Each rear corner of a drone's deck carries an upright radio aerial, a tube 2 mm across. It comes up from below through a hole in the 3 mm deck and needs support above it.

Measured from an M2 clearance hole in the deck, on its top face, the aerial's centre is 11.2 mm away. The tube rises 41 mm above the deck. Its live part starts 10 mm up, and nothing should surround it there. A collar under the deck stops the tube from rising.

The aerial weighs only 0.5 g; the real load is a brush against a branch, say 2 N sideways at the tip. The support must survive that. Outdoor use, 0 to 40 °C. 600 a year, two to a drone.

The holder has to grip a thin tube as high up as the radio allows, and must not disturb the signal. That suggests a plastic, and at this number a powder print in PA12.

It is a flat bar 4 mm thick, with ends of 3 and 4 mm radius on centres 11.2 mm apart. One M2 screw holds the small end. A slightly tapered boss on the other lifts the support to 6.7 mm, which ends 3.3 mm below the live part. A 2 N brush at the tip makes 2 × (41 − 6.7) = 69 N mm. Over the 6.7 mm bore that is a couple of about 10 N, light for this material.

The bore is 2.4 mm for the 2 mm tube, with a 0.3 mm lead-in below, where the tube enters. A dab of silicone takes up the play. One screw is enough, since the aerial also passes through the deck and stops the holder from turning.

The model, in OpenSCAD:

```openscad
// Aerial holder.

$fn = 96;

LEAD_IN = 0.3;
M2_PRINTED = 2.5;
PRINT_GAP = 0.4;  // across a seat in a printed holder
AERIAL_AT = [17, 120.2];
AERIAL_SCREW = [21.6, 110];
AERIAL_D = 2;
AERIAL_BOSS = [3.4, 3, 3.5];  // radius at its root and top, height
AERIAL_HOLDER_H = 4;
AERIAL_HOLDER_R = [3, 4];
FILLET = 0.8;

eps = 0.01;

reach = norm(AERIAL_SCREW - AERIAL_AT);
aerial_r = (AERIAL_D + PRINT_GAP) / 2;

// A disc with its top edge rounded.
module wheel(r) {
    rotate_extrude()
        polygon([
            [0, 0],
            [r, 0],
            for (a = [0:5:90])
                [r - FILLET + FILLET * cos(a), AERIAL_HOLDER_H - FILLET + FILLET * sin(a)],
            [0, AERIAL_HOLDER_H]
        ]);
}

difference() {
    union() {
        hull() {
            wheel(AERIAL_HOLDER_R[0]);
            translate([reach, 0, 0]) wheel(AERIAL_HOLDER_R[1]);
        }
        translate([reach, 0, AERIAL_HOLDER_H - FILLET])
            cylinder(r1 = AERIAL_BOSS[0], r2 = AERIAL_BOSS[1], h = AERIAL_BOSS[2]);
    }

    // Screw hole
    translate([0, 0, -1])
        cylinder(d = M2_PRINTED, h = AERIAL_HOLDER_H + 2);

    // Aerial hole, with a lead-in from below
    translate([reach, 0, 0]) {
        translate([0, 0, -1])
            cylinder(r = aerial_r, h = AERIAL_HOLDER_H + AERIAL_BOSS[2] + 2);
        translate([0, 0, -eps])
            cylinder(r1 = aerial_r + LEAD_IN + eps, r2 = aerial_r, h = LEAD_IN + eps);
    }
}
```
